The underside of a robot's cast base is open, and the cable loop inside would fall out. Please close it.

The base's foot face is the datum. A round recess, 416 mm across and 7 mm deep, is machined into it, and the opening beyond is 372 mm across. In the recess floor there are eight M5 threads on a 394 mm circle, the first at 22.5° and the rest every 45°. A rubber gasket goes in first and measures 0.8 mm once squeezed.

Up to 5 kg of cable rests on the part and slides a little as the robot turns. The base has to stand on any flat plate, so neither the part nor its screws may reach the foot face. Workshop air, some dust. Yearly need: 1,500.

Depth decides this part. Of the 7 mm, the gasket takes 0.8. A 3 mm sheet leaves 3.2 mm for screw heads. An M5 button head is 2.75 mm high and fits. A cap head of 5 mm would stand out past the foot.

A flat disc of S235 is enough, because 50 N of cable at the centre of a 372 mm opening bends 3 mm steel by less than 0.2 mm. It is laser-cut in one go with its eight 5.5 mm holes and needs no bending or machining. Zinc plating keeps rust off both faces.

The disc is 412 mm across, 2 mm smaller all round than the recess, so it drops in without fitting. The holes keep about 6 mm of metal to the rim. The inner side stays plain, with no rib or edge for the cables to rub on.

The model, in CadQuery:

```python
"""Base cover. It shuts the base under the loop of the harness, which lies on it.

Z points up into the base; z = 0 is the cover's outer face, which lies 3.2 mm above the base's foot face once fitted.
"""

import cadquery as cq

CLEAR = {3: 3.4, 4: 4.5, 5: 5.5, 6: 6.6, 8: 9, 10: 11, 12: 13.5, 16: 17.5}
BASE_COVER = (412, 3)
BASE_COVER_SCREWS = (394, 8, 22.5)  # pitch circle diameter, count, first angle

diameter, thickness = BASE_COVER
pcd, count, first = BASE_COVER_SCREWS

result = (
    cq.Workplane("XY")
    .circle(diameter / 2)
    .polarArray(pcd / 2, first, 360, count)
    .circle(CLEAR[5] / 2)
    .extrude(thickness)
)
```
